Mains joints behind a fan's panel need an enclosure that opens only with a tool. Datum: fan axis, x right, y up (seen from the room); depth from the panel's face.

- It closes a walled recess whose edge is at depth 12.5, from x 169 to 206.8 and y −182 to −52.
- The house wall is at depth 32.
- Inside, a terminal block's fixing screws reach depth 27 and a capacitor depth 25.5.
- A switch, 27.8 mm high, stands at y −115, from depth 12.5 to 22.8, with its side at x 171.5. Its lever, 4.3 mm wide and centred at depth 17.7, must swing free to the left. The lever's bracket, 6.4 mm wide and centred at the same depth, stands out to x 169.6 and reaches depth 20.85.
- A 6 mm cable enters from the left at y −59, lying on the recess's edge, and should not shift.
- Bosses for 2.9 mm screws: 177/−186.5 and 195/−47.5.
- Yearly quantity 50,000.

Because it encloses mains joints, the cover is moulded in flame-retardant ABS (V0). It is a box with 2 mm walls that matches the recess's outline. At 18.5 mm deep it clears the terminal block's fixing screws by about 2 mm and ends 1 mm short of the house wall.

Two ears at the rim take the screws, outside the box, so neither passes near the joints.

The left side has two notches, both open to the rim so that the mould needs no slides. One is 5.3 mm deep for the 6 mm cable, and so squeezes its sheath by 0.7 mm. The other is 29.3 mm long and 9 mm deep, and lets the switch's lever out. The switch's own body stands 0.5 mm behind that notch and closes it, but for a slit of about 1.5 mm at its upper end.

The lever's bracket sets the depth of the switch's notch. It reaches depth 20.85, so a notch 8.3 mm deep, which ends at 20.8, would meet it. At 9 mm the notch ends at 21.5 and clears the bracket by 0.65 mm, and the switch's body, 10.3 mm deep, still covers it.

CAD program (FreeCAD, mm):

```python
"""Wiring cover, in the fan's x and y; z = 0 is its rim, at depth 12.5, and depth runs toward -z."""

import math

import FreeCAD as App
import Part
from FreeCAD import Vector

THIN = 2
RIB = 1.5
DRAFT = 1
CLEAR = 3.3
CABLE_D = 6
CABLE_Y = -59
BOX_X, BOX_Y, BOX_H = (169, 206.8), (-182, -52), 18.5
COVER_SCREWS, COVER_EAR = [(177, -186.5), (195, -47.5)], (9, 11.5)
SWITCH_L = 27.8
SWITCH_T = 10.3
SWITCH_AT = (179.5, -115)


def outline(width, length, z, r=0):
    """A centred rectangle at height z, its corners rounded to r."""
    x, y = width / 2 - r, length / 2 - r
    corners = [Vector(x, y, z), Vector(-x, y, z), Vector(-x, -y, z), Vector(x, -y, z)]
    if not r:
        return Part.makePolygon(corners + corners[:1])
    arcs = [
        Part.makeCircle(r, corner, Vector(0, 0, 1), 90 * i, 90 * (i + 1))
        for i, corner in enumerate(corners)
    ]
    edges = []
    for arc, following in zip(arcs, arcs[1:] + arcs[:1]):
        start = arc.valueAt(arc.LastParameter)
        end = following.valueAt(following.FirstParameter)
        edges += [arc, Part.makeLine(start, end)]
    return Part.Wire(edges)


def block(width, length, z1, draft=DRAFT, r=0):
    """A rectangle at z = 0, drawn to z1 and narrowing on the way."""
    inset = abs(z1) * math.tan(math.radians(draft))
    near = outline(width, length, 0, r)
    far = outline(width - 2 * inset, length - 2 * inset, z1, r - inset if r else 0)
    return Part.makeLoft([near, far], True, True)


def corner_box(inset, z1):
    """The wiring box's outline."""
    width, length = BOX_X[1] - BOX_X[0] - 2 * inset, BOX_Y[1] - BOX_Y[0] - 2 * inset
    return block(width, length, z1, r=3 - inset).translated(Vector(sum(BOX_X) / 2, sum(BOX_Y) / 2, 0))


def cover_notches():
    """One pinches the motor cable's sheath; the switch's body shuts the other, where its lever comes out."""
    cable = block(12, CABLE_D + 0.5, 0.7 - CABLE_D, 3).translated(Vector(BOX_X[0], CABLE_Y, 0))
    switch = block(12, SWITCH_L + 1.5, 1.3 - SWITCH_T, 3).translated(Vector(BOX_X[0], SWITCH_AT[1] + 0.7, 0))  # clears the lever's bracket
    return [cable, switch]


def cover_ear(x, y):
    """A rounded ear with its screw hole."""
    width, length = COVER_EAR
    ear = Part.makeBox(width, length, THIN, Vector(x - width / 2, y - length / 2, -THIN))
    upright = [e for e in ear.Edges if abs(e.tangentAt(e.FirstParameter).z) > 0.99]
    ear = ear.makeFillet(2, upright)
    return ear.cut(Part.makeCylinder(CLEAR / 2, THIN, Vector(x, y, -THIN)))


ears = [cover_ear(x, y) for x, y in COVER_SCREWS]

cover = corner_box(0, -BOX_H)
floor = min(cover.Faces, key=lambda f: f.CenterOfMass.z)
cover = cover.makeFillet(RIB, floor.Edges)
cover = cover.multiFuse(ears).removeSplitter()
cover = cover.cut(corner_box(THIN, THIN - BOX_H))
for notch in cover_notches():
    cover = cover.cut(notch)

result = cover.removeSplitter()
Part.show(result)
```
